This is the lower half of an office unit's case. From the desk and the case's middle (x right, y back), it sits on a base rim of 461 x 387 mm at z 50, over a chassis 440 wide. It slides 9 mm forward under six hooks at x ±228.5: posts 4 thick, 10 long and 12 high, their rear faces at y -140, -10 and 120, with noses 8 further back and 4.4 above the rim. A rear port hood, 380 wide with its top at z 94, has M5 threads at x ±150, y 182.

The upper half, 510 x 424, meets it at z 178; brackets inside the rear wall bring M5 threads at x ±160, 20 below. A front panel, 479 x 220 about z 174, leaves with the upper half. Its tabs, 3 x 20 at x ±235.7, z 100, point back to y -183, with stop shoulders at y -194.2. Air enters low at both sides, but no 12 mm finger.

A rounded case half with this many seats suits one moulding, in flame-retardant PC-ABS with 4 mm walls and 2 degrees of draft. It parts at the top, where a groove 4 high and 2 deep hides small mismatches between the halves. Lips 1.8 thick along the sides locate the upper half; their chamfers help it on.

The floor is a flange round a 448 x 374 opening. Six notches, 20 long, let the hooks through, and the flange then slides under their noses. At the rear it rises into a roof over the port hood, with two 5.5 mm holes.

The front wall is cut away 0.5 mm clear of the panel. Behind the cut, two upright plates hold the tab slots and stop the shoulders; a slide in the mould forms the slots.

Each side has 33 slots, 5.3 wide at the foot. They run round the lower edge, so they open along the pull. Ribs stiffen the side and rear walls. The two bracket holes lie across the pull and are drilled afterwards.

CAD program (CadQuery, mm):

```python
"""Lower shell."""

import cadquery as cq

CASE_W, CASE_D, CASE_R = 510, 424, 10  # at the seam
SHELL_Z = 50
SEAM_Z = 178
WALL, DRAFT = 4, 2
GROOVE_H, GROOVE_D = 4, 2  # shadow groove under the seam
LIP_T, LIP_H, LIP_Y, LIP_LEAD = 1.8, 3, (-190, 160), (1.2, 1.8)  # lap along the sides and its lead-in
SLOTS, SLOT_PITCH, SLOT_W = 33, 10.2, 5
LOW_SLOT_X = 237
LOW_SLOT_H = 36
SHELL_OPENING = (448, 374)
SIDE_RIB_Y, REAR_RIB_X = [k * SLOT_PITCH for k in (-12.5, -4.5, 4.5, 12.5)], (-110, -40, 40, 110)
HOOK_Y = (-140, -10, 120)
HOOK_L = 10
HOOK_NOSE = 8
CATCH_X, CATCH_Y, CATCH_Z, TAB_T, TAB_H = 235.7, -192, 100, 3, 20  # panel tabs and their slots
BRACKET_X = 160
BRACKET_HOLE = 20
PANEL_W = 479
PANEL_H = 220
PANEL_D = 30
PANEL_R = 8
PANEL_Y, PANEL_Z = -204, SEAM_Z - GROOVE_H
PANEL_CREASE = 2  # the sides lean in by this from their middle
HOOD_W, HOOD_Y, HOOD_Z, HOOD_SCREWS = 380, 168.5, 94, [(-150, 182), (150, 182)]  # over the rear ports
CLEAR = {3: 3.4, 4: 4.5, 5: 5.5}


def drafted(w, d, z, length, points, draft=1):
    """Blocks that stand on the height z at the points and narrow upwards."""
    return cq.Workplane("XY", origin=(0, 0, z)).pushPoints(points).rect(w, d).extrude(length, taper=draft)


def drafted_round(w, d, z, length, r):
    """A block with rounded corners that stands on the height z and narrows upwards."""
    outline = cq.Sketch().rect(w, d).vertices().fillet(r)
    return cq.Workplane("XY", origin=(0, 0, z)).placeSketch(outline).extrude(length, taper=1)


def tub(inset):
    """The outside (inset 0) or the inside of the shell, from the seam down."""
    return (
        cq.Workplane(cq.Plane(origin=(0, 0, SEAM_Z), xDir=(1, 0, 0), normal=(0, 0, -1)))
        .rect(CASE_W - 2 * inset, CASE_D - 2 * inset)
        .extrude(SEAM_Z - SHELL_Z - inset, taper=DRAFT)
        .edges("not >Z")
        .fillet(CASE_R - inset)
    )


def panel_opening(grow=0.5):
    w, h = PANEL_W / 2 + grow, PANEL_H / 2 + grow
    return (
        cq.Workplane("XZ", origin=(0, PANEL_Y + 3, PANEL_Z))
        .polyline([(w, 0), (w - PANEL_CREASE, h), (PANEL_CREASE - w, h), (-w, 0), (PANEL_CREASE - w, -h), (w - PANEL_CREASE, -h)])
        .close()
        .extrude(PANEL_D)
        .edges("|Y")
        .edges("<Z or >Z")
        .fillet(PANEL_R + grow)
    )


def lower_inside():
    floor, height = SHELL_Z + WALL, SEAM_Z - SHELL_Z - WALL
    side_ribs = [(side * CASE_W / 2, y) for side in (-1, 1) for y in SIDE_RIB_Y]
    rear_ribs = [(x, CASE_D / 2) for x in REAR_RIB_X]
    plates = [(side * CASE_W / 2, CATCH_Y) for side in (-1, 1)]
    return (
        tub(WALL)
        .cut(drafted(HOOD_W + 2 + 2 * WALL, 100, SHELL_Z, HOOD_Z + WALL - SHELL_Z, [(0, HOOD_Y + 53)]))  # hood
        .union(panel_opening())
        .cut(drafted(32, 3.2, floor, height - 16, side_ribs, 0.5))  # ribs
        .cut(drafted(2.8, 30, HOOD_Z + WALL, 60, rear_ribs, 0.6))
        .cut(drafted(56, 4.4, floor, CATCH_Z + TAB_H - floor, plates))  # plates for the panel's tabs
    )


neck = SEAM_Z - GROOVE_H
shell = (
    tub(0)
    .cut(cq.Workplane("XY", origin=(0, 0, neck)).rect(2 * CASE_W, 2 * CASE_D).extrude(2 * GROOVE_H))
    .union(drafted_round(CASE_W - 2 * GROOVE_D, CASE_D - 2 * GROOVE_D, neck, GROOVE_H, CASE_R - GROOVE_D))
    .cut(lower_inside())
)

lip_x = CASE_W / 2 - WALL
lips = (
    cq.Workplane("XZ", origin=(0, LIP_Y[1], 0))
    .polyline([
        (lip_x, SEAM_Z),
        (lip_x + LIP_T, SEAM_Z),
        (lip_x + LIP_T, SEAM_Z + LIP_H - LIP_LEAD[1]),
        (lip_x + LIP_T - LIP_LEAD[0], SEAM_Z + LIP_H),
        (lip_x, SEAM_Z + LIP_H),
    ])
    .close()
    .extrude(LIP_Y[1] - LIP_Y[0])
    .mirror("YZ", union=True)
)
shell = shell.union(lips)

low_slots = (
    cq.Workplane("XY", origin=(0, 0, SHELL_Z))
    .rarray(CASE_W, SLOT_PITCH, 2, SLOTS)
    .rect(CASE_W - 2 * LOW_SLOT_X, SLOT_W + 0.3)
    .extrude(LOW_SLOT_H, taper=0.6)
)
hooks = [(side * SHELL_OPENING[0] / 2, y - HOOK_L + 0.5) for side in (-1, 1) for y in HOOK_Y]
hood_holes = cq.Workplane("XY", origin=(0, 0, HOOD_Z)).pushPoints(HOOD_SCREWS).circle(CLEAR[5] / 2).extrude(WALL)
catch_slots = (
    cq.Workplane("ZX", origin=(0, CATCH_Y - 50, CATCH_Z))
    .pushPoints([(0, -CATCH_X), (0, CATCH_X)])
    .rect(TAB_H + 2.8, TAB_T + 2)
    .extrude(54, taper=0.6)
)
# the cover brackets' lower screws, square to the leaning rear wall
bracket_holes = (
    cq.Workplane("XZ")
    .pushPoints([(-BRACKET_X, -BRACKET_HOLE), (BRACKET_X, -BRACKET_HOLE)])
    .circle(CLEAR[5] / 2)
    .extrude(1.5 * WALL, both=True)
    .rotate((0, 0, 0), (1, 0, 0), -DRAFT)
    .translate((0, CASE_D / 2, SEAM_Z))
)

result = (
    shell
    .cut(drafted_round(*SHELL_OPENING, SHELL_Z, WALL, 4))
    .cut(drafted(HOOD_W + 2, 100, SHELL_Z, HOOD_Z - SHELL_Z, [(0, HOOD_Y + 45)]))
    .cut(low_slots)
    .cut(drafted(16, HOOK_L + HOOK_NOSE + 2, SHELL_Z, WALL, hooks))  # the hooks pass here
    .cut(hood_holes)
    .cut(catch_slots)
    .cut(bracket_holes)
)
```
